Top half of the body of a radio-controlled brick car. Sizes in mm from the car's centre at the seam, x forward, z up.

- Level deck at z 16 with 8 mm studs; pin and cross-axle holes in both sides at z 12.
- Lower shell, 87.8 x 63.8, screws on from below at (±8, ±27.6); the drive units at (±62, ±13.6).
- Each drive unit's end lug, 7.8 wide, rises from z 0 beyond x ±60.2.
- Front unit's two rails: x 20 to 50, y ±12.9 to ±14.1, top z 6.7.
- A soft lithium cell, x 13 to 55, y ±12.5, z 6.15 to 13.15, must be spared the deck's load and anything pushed in from the side. A foam pad, 30 x 20 and squeezed from 2 to 1.35, fills the gap between it and the deck; another lies under it.
- Circuit board: top z 7.7, 2.1 hole at (-47.5, 0); eight spring contacts, soldered in at x -44.4, rise through the deck at x -45.9, four each about y ±8, 2.4 apart.
- 50 N push on the deck over the cell.
- 50,000 a year.

The shell is a brick surface outside and a load path inside. I mould it in ABS, which holds stud sizes well, with 1.5 mm walls, 0.6 degrees of draft and a slide for each side's holes.

The cell decides the inside. Two long ribs under the deck, 26.4 mm apart, end at z 6.75, just above the rails, so much of a push passes the cell by; the cell's own share is to be tested. Taken as a strip 30.7 mm wide, the deck between them sees 50 x 26.4 / 4 / 11.5 = 29 MPa, under ABS's yield of about 40. Short ribs stop the cell endwise.

The side holes run into blocks with closed backs, so an axle stops before the cell. Pockets behind the round holes leave room for a pin's barbs.

For the contacts I cut eight slots 1.4 mm wide, flared underneath to catch the springs as the shell comes down. A 2 mm post with a tapered tip enters the board's hole and lines the slots up. Notches in both ends clear the lugs.

CAD program (CadQuery, mm):

```python
"""Upper shell."""

from math import radians, tan
import cadquery as cq

PITCH, PLAY = 8, 0.1
STUD_D, STUD_H, STUD_BORE, STUD_EDGE = 4.85, 1.8, 3, 0.25
PIN_HOLE_D, PIN_HOLE_L, PIN_RECESS_D, PIN_RECESS_H, PIN_TUBE_D = 4.9, 7.1, 6.2, 0.8, 7
CROSS_D, CROSS_ARM, CROSS_PLAY, CROSS_CORNER = 4.78, 1.8, 0.06, 0.4
CROSS_SEAT, CROSS_GRIP = 3, 0.02  # the ribs that grip an axle's tips are 1 longer than the first, and stand into them by the second
BARB_D, BARB_ROOM = 5.6, 1.05  # room for a pin's barbs behind its hole
DRAFT = 0.6
WALL = 1.5
RIB = 1.2
LEAD_IN = 0.3
PILOT_D = 1.6
BOSS_D = 4.2
CRUSH_D = 0.8  # crush ribs in push fits
WHEEL_R = 25.7
WHEEL_X = 7 * PITCH
SEAM_Z = WHEEL_R + 1.5 * PITCH
HALF_L, HALF_W = 8.5 * PITCH - PLAY, 4 * PITCH - PLAY
DECK_X, SPINE_X, SPINE_Y = 5 * PITCH - PLAY, 7.5 * PITCH - PLAY, 2 * PITCH - PLAY
DECK_Z, SHOULDER_Z, LEDGE_Z = 16, 6.4, 8
TOP_HOLE_Z = 12
TUBE_Y = HALF_W - PIN_HOLE_L
GUARD_Y = TUBE_Y - BARB_ROOM - 1.05  # the back of the floor that shuts the upper side holes
RAIL_R = 3.7
PORT_X, PORT_W, PORT_L, PORT_POCKET = -44.4, 5.6, 12.8, (3.2, 9.6)  # 2 x 2 stud accessory socket, four contacts
PORT_FLOOR, CONTACT_PITCH, CONTACT_SLOT = DECK_Z - 0.2, 2.4, 1.4
CONTACT_YS = [s * PITCH + (k - 1.5) * CONTACT_PITCH for s in (-1, 1) for k in range(4)]
MARK_AT = (-36, -12)
SHELL_SCREWS = [(i * PITCH, j * 27.6) for i in (-1, 1) for j in (-1, 1)]
BLOCK_TOP = SEAM_Z - WHEEL_R
HOOD_X = (-48.5, -5.3)
ROOF_Z = 16.8
LUG_HALF = PITCH / 2 - PLAY
END_SCREWS = [(6, -13.6), (6, 13.6)]
MAIN_Z = 6.7
BOARD_T = 1
MAIN_TOP, ROOF_TOP = MAIN_Z + BOARD_T, ROOF_Z - BLOCK_TOP
MAIN_SCREWS = [(-23, -21.2), (-23, 21.2)]
SEAT_Y = 12.9
DECK_POST, DECK_POST_D = (-47.5, 0), 2  # it finds the board, so that the sockets lie over their contacts
HEAD_H, OVER_PARTS = 1.65, MAIN_TOP + 2.8  # of a screw's head; how low the deck's ribs come over the board
CELL_SIZE = (42, 25, 7)
CELL_X = 34
PAD_ROOM = (DECK_Z - WALL - ROOF_TOP - CELL_SIZE[2]) / 2
CELL_Z = ROOF_TOP + PAD_ROOM
SH5_HEIGHT = 2.9
LINK_SOCKET_Y = 7.95
CONTACT_T = 0.3
CONTACT_KNEE = 9
CONTACT_PROUD = 0.4
CONTACT_LEAN = 6
KNEE_X = CONTACT_PROUD - PORT_POCKET[0] / 2 - CONTACT_T / 2
CONTACT_LIP = KNEE_X + CONTACT_T / 2 - (MAIN_TOP + CONTACT_KNEE - PORT_FLOOR) * tan(radians(CONTACT_LEAN))
SIDES = (-1, 1)


def block(xs, ys, z0, z1, draft=DRAFT, r=0):
    """Extrudes a rectangle between two x and two y from z0 to z1; it narrows by the draft on the way.

    A single number stands for plus and minus.
    """
    (x0, x1), (y0, y1) = (sorted(v) if isinstance(v, tuple) else (-v, v) for v in (xs, ys))
    base = cq.Workplane("XY", origin=((x0 + x1) / 2, (y0 + y1) / 2, z0))
    if r:
        base = base.sketch().rect(x1 - x0, y1 - y0).vertices().fillet(r).finalize()
    else:
        base = base.rect(x1 - x0, y1 - y0)
    return base.extrude(z1 - z0, taper=draft)


def discs(d, places, z0, z1, draft=DRAFT):
    """Extrudes circles from z0 to z1; they narrow by the draft on the way."""
    return cq.Workplane("XY", origin=(0, 0, z0)).pushPoints(places).circle(d / 2).extrude(z1 - z0, taper=draft)


def pilots(places, mouth, floor):
    """Cored holes for tapping screws, with a lead-in."""
    holes = discs(PILOT_D + abs(floor - mouth) * tan(radians(DRAFT)), places, mouth, floor)
    return holes.union(discs(PILOT_D + 2 * LEAD_IN, places, mouth, mouth + (LEAD_IN if floor > mouth else -LEAD_IN), 45))


def pin_holes(places, face):
    """Cores for a row of pin holes in the face at that height, and for the pockets between them."""
    cores = discs(PIN_RECESS_D, places, face + 1, face - PIN_RECESS_H, 0)
    cores = cores.union(discs(PIN_HOLE_D + 0.06, places, face, face - PIN_HOLE_L - 0.2))
    for (x0, y), (x1, _) in zip(places, places[1:]):
        pocket = block((x0 + 2, x1 - 2), (y - 2.6, y + 2.6), face + 1, face - 2.5, 0)
        cores = cores.union(pocket.cut(discs(PIN_TUBE_D + 0.2, [(x0, y), (x1, y)], face + 1, face - 2.5, 0)))
    return cores


def cross_hole(face, depth):
    """Core for a cross hole; four ribs at its far end grip a brick axle."""
    far, mouth = face - depth, face + 0.1
    spread = (mouth - far) * tan(radians(DRAFT))
    core = discs(CROSS_D + CROSS_PLAY + 2 * spread, [(0, 0)], mouth, far)
    arm = (CROSS_ARM + CROSS_PLAY) / 2
    for i in SIDES:  # what stands between the arms
        for j in SIDES:
            core = core.cut(
                block((i * arm, i * (arm + CROSS_D)), (j * arm, j * (arm + CROSS_D)), far, mouth, r=CROSS_CORNER + spread)
            )
    ribs = (
        cq.Workplane("XY", origin=(0, 0, far))
        .polarArray((CROSS_D + CRUSH_D) / 2 - CROSS_GRIP, 0, 360, 4)
        .circle(CRUSH_D / 2)
        .extrude(CROSS_SEAT + 1)
    )
    return core.cut(ribs)


def add_studs(body, places, z, hollow=True):
    stud = cq.Workplane("XY", origin=(0, 0, z)).circle(STUD_D / 2)
    if hollow:
        stud = stud.circle(STUD_BORE / 2)
    stud = stud.extrude(STUD_H).faces(">Z").edges().fillet(STUD_EDGE)
    body = body.union(cq.Workplane("XY").pushPoints(places).eachpoint(lambda loc: stud.val().moved(loc)))
    if hollow:
        body = body.cut(discs(STUD_BORE, places, z, z - 0.4, 0))
    return body


def on_ends(places):
    """Where places on a drive unit lie in the shells."""
    return [(s * (WHEEL_X + x), y) for s in SIDES for x, y in places]


def upper_form(wall=0):
    """Shoulders, ledges, deck and spine, smaller by the wall."""
    return (
        block(HALF_L - wall, HALF_W - wall, 0, SHOULDER_Z - wall)
        .union(block(HALF_L - wall, SPINE_Y - wall, 0, LEDGE_Z - wall))
        .union(block(DECK_X - wall, HALF_W - wall, 0, DECK_Z - wall))
        .union(block(SPINE_X - wall, SPINE_Y - wall, 0, DECK_Z - wall))
    )


def upper_side_cores():
    face = HALF_W - 0.1
    cores = pin_holes([(k * PITCH, TOP_HOLE_Z) for k in (-1, 0, 1)], face)
    cross = cross_hole(face, PITCH)
    for k in (-2, 2):
        cores = cores.union(cross.translate((k * PITCH, TOP_HOLE_Z, 0)))
    return cores.rotate((0, 0, 0), (1, 0, 0), 90)


def port_recesses():
    """The sockets' pockets with their contact slots and grooves, and the round mark beside them."""
    top = DECK_Z + STUD_H
    cores = discs(4.4, [MARK_AT], DECK_Z + 1, DECK_Z - 0.4, 0)
    x0, x1 = PORT_X - PORT_POCKET[0] / 2, PORT_X + PORT_POCKET[0] / 2
    for s in SIDES:
        ys = (s * PITCH - PORT_POCKET[1] / 2, s * PITCH + PORT_POCKET[1] / 2)
        cores = cores.union(block((x0, x1), ys, top, PORT_FLOOR, 0))
    for y in CONTACT_YS:
        ys = (y - CONTACT_SLOT / 2, y + CONTACT_SLOT / 2)
        cores = cores.union(block((PORT_X + 0.4 - PORT_W / 2, PORT_X + CONTACT_LIP), ys, top, DECK_Z - WALL / 2, 0))
        cores = cores.union(block((PORT_X + 1, x1 + 0.3), ys, top, PORT_FLOOR, 0))
    return cores


def deck_ribs():
    """They box the cell in, and lead what presses on the deck past it and past the board's parts to the drive units."""
    under, (head, foot) = DECK_Z - WALL, (CELL_X + s * (CELL_SIZE[0] / 2 + 0.4) for s in SIDES)
    front, rear, side = WHEEL_X + HOOD_X[0] + 0.7, MAIN_SCREWS[0][0], SEAT_Y + 0.3
    ribs = block((front, front + RIB), GUARD_Y + 0.5, under, TOP_HOLE_Z)  # an arch over the cell's leads
    for s in SIDES:
        ribs = ribs.union(block((front, front + RIB), (s * 9.4, s * (GUARD_Y + 0.5)), under, ROOF_TOP + 0.05))
        ribs = ribs.union(block((front + 0.5, DECK_X - 0.5), (s * side, s * (side + RIB + 0.2)), under, MAIN_Z + 0.05))
        for xs, end in (((front + 0.5, head), head), ((foot, SPINE_X - 1), foot)):
            notch = (
                cq.Workplane("XZ", origin=(0, s * 9.5, 0))
                .polyline([(end - 0.8, CELL_Z + 2), (end + 0.8, CELL_Z + 2), (end, CELL_Z + 3.5)])
                .close()
                .extrude(-s * 1.2)
            )
            ribs = ribs.union(block(xs, (s * 9.6, s * 10.6), under, CELL_Z + 2)).cut(notch)
    return (
        ribs.union(block((rear - RIB / 2, rear + RIB / 2), HALF_W - 0.5, under, OVER_PARTS))
        .union(discs(3, MAIN_SCREWS, under, MAIN_TOP + HEAD_H + 0.1))
        .union(
            block(
                (rear, front + 0.5),
                (LINK_SOCKET_Y - RIB / 2, LINK_SOCKET_Y + RIB / 2),
                under,
                MAIN_TOP + SH5_HEIGHT + 0.6,
            )
        )
        .union(block((DECK_POST[0], rear), RIB / 2, under, OVER_PARTS))
        .union(discs(DECK_POST_D + 0.9, [DECK_POST], under, MAIN_TOP + 0.3))
        .union(discs(DECK_POST_D, [DECK_POST], MAIN_TOP + 0.3, MAIN_Z - 0.6, 0))
        .union(discs(DECK_POST_D, [DECK_POST], MAIN_Z - 0.6, ROOF_TOP + 0.05, 20))
    )


def make_upper_shell():
    under = DECK_Z - WALL
    tube_z = TOP_HOLE_Z - RAIL_R
    body = upper_form().cut(upper_form(WALL)).union(deck_ribs())
    for s in SIDES:  # the blocks that carry the side holes and shut them, with pockets for the pins' barbs
        body = body.union(block(2 * PITCH + RAIL_R, (s * GUARD_Y, s * (HALF_W - 0.5)), under, tube_z))
        y, half_x, half_y = s * (TUBE_Y - BARB_ROOM / 2), BARB_D / 2 + 0.1, BARB_ROOM / 2 + 0.05
        for x in (-PITCH, 0, PITCH):
            body = body.cut(block((x - half_x, x + half_x), (y - half_y, y + half_y), tube_z, TOP_HOLE_Z + BARB_D / 2))
    for x, y in SHELL_SCREWS:
        ys = (y * (1 - BOSS_D / 2 / abs(y)), y / abs(y) * (HALF_W - 0.5))
        body = body.union(block((x - BOSS_D / 2, x + BOSS_D / 2), ys, tube_z, 0, r=1))
    # bosses for the drive units' screws
    body = body.union(discs(BOSS_D + 0.2, on_ends(END_SCREWS), LEDGE_Z - 1, 0).intersect(upper_form(0.3)))
    body = body.cut(pilots(SHELL_SCREWS, 0, 7.4)).cut(pilots(on_ends(END_SCREWS), 0, 6.1))
    for s in SIDES:  # notches for the drive units' lugs
        body = body.cut(block((s * (SPINE_X - 0.05), s * (HALF_L + 1)), LUG_HALF + 0.25, 0, LEDGE_Z))
    cores = upper_side_cores()
    body = body.cut(cores).cut(cores.mirror("XZ"))
    grid = [((i + 0.5) * PITCH, (j + 0.5) * PITCH) for i in range(-8, 8) for j in range(-4, 4)]
    spine = [(x, y) for x, y in grid if abs(y) < SPINE_Y]
    wings = [(x, y) for x, y in grid if abs(y) > SPINE_Y]
    on_deck = [(x, y) for x, y in spine if PITCH - DECK_X < x < SPINE_X - 1] + [(x, y) for x, y in wings if abs(x) < DECK_X]
    body = add_studs(body, on_deck, DECK_Z)
    body = add_studs(body, [(x, y) for x, y in wings if abs(x) > DECK_X], SHOULDER_Z)
    body = add_studs(body, [(x, y) for x, y in spine if x == -6.5 * PITCH], DECK_Z, hollow=False)
    for s in SIDES:  # accessory sockets: a frame with two keys
        frame = discs(PORT_L, [(PORT_X, s * PITCH)], DECK_Z, DECK_Z + STUD_H, 0)
        body = body.union(
            frame.intersect(block((PORT_X - PORT_W / 2, PORT_X + PORT_W / 2), 3 * PITCH, DECK_Z, DECK_Z + STUD_H, 0))
        )
        for y in (s * PITCH - 2.5, s * PITCH + 2.5):
            x = PORT_X + PORT_W / 2
            body = body.union(block((x - 0.5, x + 1.1), (y - 1.3, y + 1.3), DECK_Z, DECK_Z + STUD_H - 0.4, 0))
    body = body.cut(port_recesses())
    flare = WALL / 2 * tan(radians(22))
    for y in CONTACT_YS:  # funnels that catch the contacts
        xs = (PORT_X + 0.4 - PORT_W / 2 - flare, PORT_X + CONTACT_LIP + flare)
        ys = (y - CONTACT_SLOT / 2 - flare, y + CONTACT_SLOT / 2 + flare)
        body = body.cut(block(xs, ys, under, under + WALL / 2, 22))
    return body


result = make_upper_shell()
```
